Design the lower housing of a palm-sized classroom robot. Heights are from the floor; x and y from its upright axis, front at −y. Millimetres.

- Three 24 mm wheels, axles 12 up, at 60°, 180° and 300° from the front, fill radii 20.1 to 32.9. Each gearbox seats inside at radius 18.4, with a 5 mm bush and 1.7 mm screws 5.1 either side.
- Circuit board: 34.2 up, at (±7.6, −19.3) and (±19.5, 11.3); its necks over the wheels, radii 23.8 to 29.1, are carried too.
- Kicker guide: 20.5 up at (±12.8, 7.4), and 16.9 up round the front pair.
- Magnet 12 × 10 × 5: face at y −27.2, centre 11.8 up.
- Kicker arm: 16 wide, 18.2 to 25.6 up, leaves forward. Its plate's back rests at y −27.95, grooved 0.9 deep at x ±4.7 to 6.7, with sides that slope out to x ±2 and ±9.
- Speaker: 14 mm, central, facing down.
- Body: stands 30 up at radius 31, and is centred by its inside, radius 29.5; its 25.2 wide apron reaches down to 26.2.
- Shell tongues: x ±8.8 to 11.1, y −26.3 to −25.1, 4 to 8.5 up, enter sideways.

A hand presses from above with 100 N. 20,000 a year.

So many seats at fixed places call for one moulding, and 20,000 a year pays for its slides. I take PC-ABS for toughness.

It is a tapered cup with a 1.6 mm wall, 1.1 mm at the flat front, and a 1.4 mm floor, 2.4 mm above the table. Each wheel gets an arched well, open to the floor, with 1 mm of room round the tread. The well's 1.3 mm back wall is the gearbox's seat.

A slide forms each well with the holes in its back wall, and runs along the axle, in front at 60° and 300°. A slide that runs square to the mould, 30° off the axle, can't leave a front well: the well's rear side lies along the axle and is 6.6 mm deep at axle height, so it stands 6.6 × tan 30° = 3.8 mm in the way. Along the axles the holes come out straight and round, 5.1 mm for the bush and 1.95 mm for the screws.

The posts are 5.2 mm thick at their shoulders and 3.8 mm above, and hollow from below, which avoids thick plastic. Their pilots are 1.35 mm for the 1.7 mm screws.

The magnet drops into a pocket behind two lips. The front openings widen upward by 4° a side, so that the mould's halves can shut there. The speaker sounds through 19 holes of 1.8 mm.

The part in CadQuery (millimetres):

```python
"""Chassis."""

import math
import cadquery as cq

DRAFT = 1.0  # deg, walls
FINE_DRAFT = 0.6  # deg, ribs, posts and bores
SHUT_OFF = 4  # deg, edges of windows along which a mould's halves shut on each other
PILOT_D = 1.35
CLEAR_D = 1.95
BOSS_D = 3.8
JOINT_Z = 30  # where body and chassis meet, behind the shells
APRON_Z, APRON_W = 26.2, 25.2  # the body's front reaches down to the kicker
TONGUE_XS, TONGUE_YS, TONGUE_ZS, TONGUE_PLAY = (8.8, 11.1), (-26.3, -25.1), (4, 8.5), 0.15  # ties each shell's tip to the chassis
FLOOR_Z, FLOOR_T, CHASSIS_WALL = 2.4, 1.4, 1.6
CHASSIS_FOOT_R, CHASSIS_KNEE = 28.3, (30.85, 25)
FRONT_Y, FRONT_TOP, FRONT_T, ARM_WINDOW = -27.7, 16.9, 1.1, 16.5  # the wall behind the kicker plate
CHASSIS_ROOT_R, POCKET_ROUND, KNEE_ROUND = FLOOR_T / 2, 0.5, 10  # inside corners
WELL_R, WELL_BACK, WELL_WALL, WELL_LIP_R = 13.1, 19.7, 1.3, 1.4
MAGNET, MAGNET_Y, MAGNET_Z, MAGNET_WINDOW = (12, 10, 5), -27.2, 11.8, 8.4  # wide, high and thick; its face and its middle
SPEAKER_D = 14
SPEAKER_SINK = 0.3
SOUND_HOLE_D = 1.8
FRONT_POST, REAR_POST_R, KICKER_POST_R, GAP_BEARINGS = (7.6, -19.3), 22.5, 14.8, (120, 240)
WHEEL_BEARINGS = (60, 180, 300)
WHEEL_R = 12
BUSH_D = 5
MOUNT_X = 5.1
WELL_HOLES = (0, BUSH_D + 0.1), (MOUNT_X, CLEAR_D), (-MOUNT_X, CLEAR_D)  # across and diameter
DECK_Z = 20.5
DRIVE_BOARD_Z = 34.2


def tan(degrees):
    return math.tan(math.radians(degrees))


def polar(r, bearing):
    return r * math.sin(math.radians(bearing)), -r * math.cos(math.radians(bearing))


def radial(bearing, r=0, z=0):
    """An upright plane that faces outward at a bearing: x across, y up."""
    return cq.Plane((*polar(r, bearing), z), (*polar(1, bearing + 90), 0), (*polar(1, bearing), 0))


def turn(shape, bearing):
    return shape.rotate((0, 0, 0), (0, 0, 1), bearing)


def beyond(plane, offset=0):
    """The space on the side that a plane faces."""
    return cq.Workplane(plane).workplane(offset=offset).box(100, 100, 100, centered=(True, True, False))


BOARD_POSTS = [(s * FRONT_POST[0], FRONT_POST[1]) for s in (1, -1)] + [polar(REAR_POST_R, b) for b in GAP_BEARINGS]
KICKER_POSTS = [polar(KICKER_POST_R, b) for b in GAP_BEARINGS]


def post(places, start, end, d, draft=0.0):
    """Round posts or holes from level start to level end; d is the size at the end, and the start is wider by the draft."""
    height = abs(end - start)
    wide = d + 2 * height * tan(draft)
    low, high = (wide, d) if end > start else (d, wide)
    centres = cq.Workplane(origin=(0, 0, min(start, end))).pushPoints(places)
    if draft:
        cone = cq.Solid.makeCone(low / 2, high / 2, height)
        return centres.eachpoint(lambda loc: cone.moved(loc), useLocalCoordinates=True)
    return centres.circle(d / 2).extrude(height)


def root_ring(d, r):
    """The fillet of radius r round the foot of a post that stands on z = 0."""
    mid = r * (1 - math.sqrt(0.5))
    return (
        cq.Workplane("XZ")
        .moveTo(0, 0)
        .lineTo(d / 2 + r, 0)
        .threePointArc((d / 2 + mid, mid), (d / 2, r))
        .lineTo(0, r)
        .close()
        .revolve(360, (0, 0, 0), (0, 1, 0))
    )


def lead_in(places, mouth, inward, d, size=0.3):
    """A 45 degree chamfer at the mouth of holes; inward is +1 or -1."""
    return post(places, mouth, mouth + inward * size, d, 45)


def block(xs, ys, start, end, draft):
    """A rectangular rib or pocket from level start to level end; xs and ys hold at the start, and it narrows by the draft."""
    width, depth = abs(xs[1] - xs[0]), abs(ys[1] - ys[0])
    outline = cq.Workplane(origin=(sum(xs) / 2, sum(ys) / 2, start)).rect(width, depth)
    if end > start and draft > 0:
        return outline.extrude(end - start, taper=draft)
    loss = 2 * abs(end - start) * tan(draft)
    return outline.workplane(offset=end - start).rect(width - loss, depth - loss).loft()


def well_seat():
    """The drafted inner face of a wheel well's back wall, which a gear case is screwed to."""
    return cq.Plane((0, WELL_WALL - WELL_BACK, WHEEL_R), (1, 0, 0), (0, -1, -tan(FINE_DRAFT)))


def chassis_profile(inset):
    """The cup's half section, as (radius, height)."""
    low, high = FLOOR_Z + (FLOOR_T if inset else 0), JOINT_Z + (1 if inset else 0)
    knee_r, knee_z = CHASSIS_KNEE
    return (0, low), (CHASSIS_FOOT_R - inset, low), (knee_r - inset, knee_z), (knee_r - inset + (high - knee_z) * tan(2 * DRAFT), high), (0, high)


def front_wall(inset):
    return cq.Plane((0, FRONT_Y + (FRONT_T if inset else 0), JOINT_Z), (1, 0, 0), (0, 1, tan(FINE_DRAFT)))


def chassis_hull():
    """The chassis's outside: a tapered cup, flat behind the kicker."""
    return (
        cq.Workplane("XZ")
        .polyline(chassis_profile(0))
        .close()
        .revolve(360, (0, 0, 0), (0, 1, 0))
        .edges("<Z")
        .fillet(0.6)
        .intersect(beyond(front_wall(0)))
    )


def wheel_well():
    """The room for a wheel, at bearing 0: a round recess that is open to the floor, with rounded lips and a fillet at its back wall."""
    sections = []
    for depth in (-0.5, 14):
        r = WELL_R - 0.1 + depth * tan(DRAFT)
        side, sill = r + WELL_LIP_R, FLOOR_Z - WHEEL_R
        # the lips' centres, and where the lips meet the round
        lip_x, lip_y = math.sqrt(side**2 - (sill + WELL_LIP_R) ** 2), sill + WELL_LIP_R
        x, y = lip_x * r / side, lip_y * r / side
        section = (
            cq.Workplane(radial(0, WELL_BACK + depth, WHEEL_R))
            .moveTo(-side, sill - 5)
            .lineTo(side, sill - 5)
            .lineTo(side, sill)
            .lineTo(lip_x, sill)
            .tangentArcPoint((x, y), relative=False)
            .threePointArc((0, r), (-x, y))
            .tangentArcPoint((-lip_x, sill), relative=False)
            .lineTo(-side, sill)
            .close()
        )
        sections.append(section.val())
    well = cq.Workplane(obj=cq.Solid.makeLoft(sections, True)).intersect(beyond(well_seat(), WELL_WALL))
    return well.faces(">Y").edges().fillet(CHASSIS_ROOT_R)


def well_housing():
    """The arch round a wheel well, at bearing 0."""
    arch_r = WELL_R + WELL_WALL
    foot = arch_r + (WHEEL_R - FLOOR_Z) * tan(DRAFT)
    return (
        cq.Workplane(radial(0, WELL_BACK - 2, WHEEL_R))
        .moveTo(foot, FLOOR_Z - WHEEL_R)
        .lineTo(arch_r, 0)
        .tangentArcPoint((-arch_r, 0), relative=False)
        .lineTo(-foot, FLOOR_Z - WHEEL_R)
        .close()
        .extrude(15)
        .intersect(beyond(well_seat()))
    )


def chassis_room():
    """The chassis's inside between the wells' arches, rounded wherever floor, wall and arches meet."""
    housing = well_housing()
    arches = [turn(housing, bearing) for bearing in WHEEL_BEARINGS]
    points = chassis_profile(CHASSIS_WALL)
    profile = cq.Sketch().polygon([*points, points[0]]).vertices(">>Y[1]").fillet(KNEE_ROUND)
    cup = cq.Workplane(radial(-90)).placeSketch(profile).revolve(360, (0, 0, 0), (0, 1, 0))
    room = cup
    for arch in arches:
        room = room.cut(arch)
    wall = cup.shells().val()

    def is_seam(edge):
        middle = edge.positionAt(0.5)
        if middle.z < FLOOR_Z + FLOOR_T + 0.01:
            return True
        spot = cq.Vertex.makeVertex(*middle.toTuple())
        return wall.distance(spot) < 0.01 and min(arch.val().distance(spot) for arch in arches) < 0.01

    return room.edges().filter(is_seam).fillet(CHASSIS_ROOT_R).intersect(beyond(front_wall(CHASSIS_WALL)))


def tongue_way(side):
    """The notch, open to the floor, that a shell's tongue slides into from the side."""
    (tip, root), (front, back), top = TONGUE_XS, TONGUE_YS, TONGUE_ZS[1] + TONGUE_PLAY
    play = TONGUE_PLAY + 0.03
    way = block((side * (tip - 0.4), side * 16), (front - play, back + play), FLOOR_Z, top, FINE_DRAFT)
    return way.union(block((side * (root - play), side * 16), (-30, front + 0.5), FLOOR_Z, top, FINE_DRAFT))


def well_cores(bearing):
    """The holes in a well's back wall, for a gear lid's bush and two screws; the mould's slide runs along the axle, and so do they."""
    cores = cq.Workplane(radial(bearing, WELL_BACK - WELL_WALL - 0.1, WHEEL_R))
    for x, d in WELL_HOLES:
        cores = cores.moveTo(x, 0).circle(d / 2)
    return cores.extrude(30)


def front_openings():
    """The ways for the magnet's face, the kicker's arm and the body's apron: each widens upward from its sill."""
    front = MAGNET_Y - 1.2
    openings = None
    for width, back, sill, top in ((MAGNET_WINDOW, -26, MAGNET_Z - MAGNET[1] / 2, FRONT_TOP), (ARM_WINDOW, -26, FRONT_TOP, APRON_Z), (APRON_W + 0.4, -25, APRON_Z, JOINT_Z)):
        opening = block((-width / 2, width / 2), (front, back), sill, top, -SHUT_OFF)
        openings = openings.union(opening) if openings else opening
        front -= (top - sill) * tan(SHUT_OFF)
    return openings


def magnet_coring():
    """Two rounded pockets hollow the plinth under the magnet."""
    half, back = MAGNET[0] / 2 - 0.2, MAGNET_Y + MAGNET[2] - 0.1
    right, left = [
        block((side * 0.6, side * half), (-26.2, back), MAGNET_Z - MAGNET[1] / 2, FLOOR_Z + FLOOR_T, FINE_DRAFT)
        for side in (1, -1)
    ]
    return right.union(left).edges("not >Z").fillet(CHASSIS_ROOT_R)


def nearest_upright(body, point):
    """The upright edge that passes nearest to a point."""
    spot = cq.Vertex.makeVertex(*point)
    uprights = body.edges().filter(lambda e: abs(e.tangentAt(0.5).z) > 0.9).vals()
    return min(uprights, key=lambda e: e.distance(spot))


floor, magnet_foot = FLOOR_Z + FLOOR_T, MAGNET_Z - MAGNET[1] / 2
magnet_half, magnet_back, cheek_top = MAGNET[0] / 2 + 0.2, MAGNET_Y + MAGNET[2] + 0.2, APRON_Z - 0.2

chassis = chassis_hull()
# cheeks that back the shells' tips, and the bars that their tongues go behind
for side in (1, -1):
    chassis = chassis.union(block((side * 11.2, side * 12.8), (-28.5, -24.4), cheek_top, floor, FINE_DRAFT))
    chassis = chassis.union(block((side * 6, side * 12), (FRONT_Y + (JOINT_Z - cheek_top) * tan(FINE_DRAFT), -24.4), cheek_top, FLOOR_Z, FINE_DRAFT))
chassis = chassis.cut(chassis_room())
for side in (1, -1):
    chassis = chassis.union(block((side * 7, side * 12.6), (TONGUE_YS[0] - 0.4, TONGUE_YS[1] + 1.3), floor, TONGUE_ZS[1] + 1.4, FINE_DRAFT))
    chassis = chassis.cut(tongue_way(side))

# the magnet drops into a pocket, behind two lips that stand in the grooves of the kicker plate's back
chassis = chassis.union(block((-magnet_half - 1.2, magnet_half + 1.2), (-26.8, magnet_back + 1.3), floor, FRONT_TOP, FINE_DRAFT))
chassis = chassis.edges(cq.selectors.NearestToPointSelector((0, magnet_back + 1.3, floor))).fillet(CHASSIS_ROOT_R)
for side in (1, -1):
    chassis = chassis.union(block((side * (MAGNET_WINDOW / 2 - 0.25), side * (magnet_half + 1.1)), (MAGNET_Y - 1.1, -26.5), FRONT_TOP, FLOOR_Z, FINE_DRAFT))
    chassis = chassis.union(block((side * 4.9, side * 6.4), (magnet_back + 0.6, FRONT_POST[1]), floor, FRONT_TOP, FINE_DRAFT))
chassis = chassis.cut(block((-magnet_half, magnet_half), (MAGNET_Y - 0.13, magnet_back), FRONT_TOP, magnet_foot, FINE_DRAFT))
chassis = chassis.cut(magnet_coring())

# hollow posts for the drive board and the kicker guide
posts = (BOARD_POSTS[:2], FRONT_TOP, DRIVE_BOARD_Z), (BOARD_POSTS[2:], 24, DRIVE_BOARD_Z), (KICKER_POSTS, 13, DECK_Z)
for places, shoulder, _ in posts:
    chassis = chassis.union(post(places, floor, shoulder, 5.2, FINE_DRAFT))
# the upright corners in and round the magnet's pocket
for x, y, z in ((magnet_half, magnet_back, MAGNET_Z), (4.9, magnet_back + 1.3, MAGNET_Z), (magnet_half + 1.2, magnet_back, MAGNET_Z),
                (magnet_half + 1.2, TONGUE_YS[1] + 1.3, magnet_foot), (magnet_half + 1.2, FRONT_Y + FRONT_T, MAGNET_Z)):
    corners = [nearest_upright(chassis, (side * x, y, z)) for side in (1, -1)]
    chassis = chassis.newObject(corners).fillet(POCKET_ROUND)
for places, shoulder, top in posts:
    ring = root_ring(5.2 + 2 * (shoulder - floor - 1) * tan(FINE_DRAFT), CHASSIS_ROOT_R)
    for x, y in places:
        chassis = chassis.union(ring.translate((x, y, floor)))
    chassis = (
        chassis.union(post(places, shoulder, top, BOSS_D, FINE_DRAFT))
        .cut(post(places, FLOOR_Z, shoulder - 1.4, 2.7, FINE_DRAFT))
        .cut(post(places, shoulder - 1.4, top - 6.8, 1.7, FINE_DRAFT))
        .cut(post(places, top, top - 5.5, PILOT_D))
        .cut(lead_in(places, top, -1, PILOT_D))
    )

# fins over the wells centre the body and carry the drive board's necks
fin = block((-0.7, 0.7), (-29.5, -26), WHEEL_R + WELL_R + 1, DRIVE_BOARD_Z, FINE_DRAFT)
well = wheel_well()
for bearing in WHEEL_BEARINGS:
    chassis = chassis.union(turn(fin, bearing)).cut(turn(well, bearing)).cut(well_cores(bearing))
chassis = chassis.cut(front_openings())

# speaker seat and sound holes
chassis = chassis.cut(post([(0, 0)], floor, floor - SPEAKER_SINK, SPEAKER_D + 0.3))
sound_holes = [(0, 0), *[polar(2.8, 60 * k) for k in range(6)], *[polar(5.4, 15 + 30 * k) for k in range(12)]]
chassis = chassis.cut(post(sound_holes, floor, FLOOR_Z, SOUND_HOLE_D))

result = chassis
```
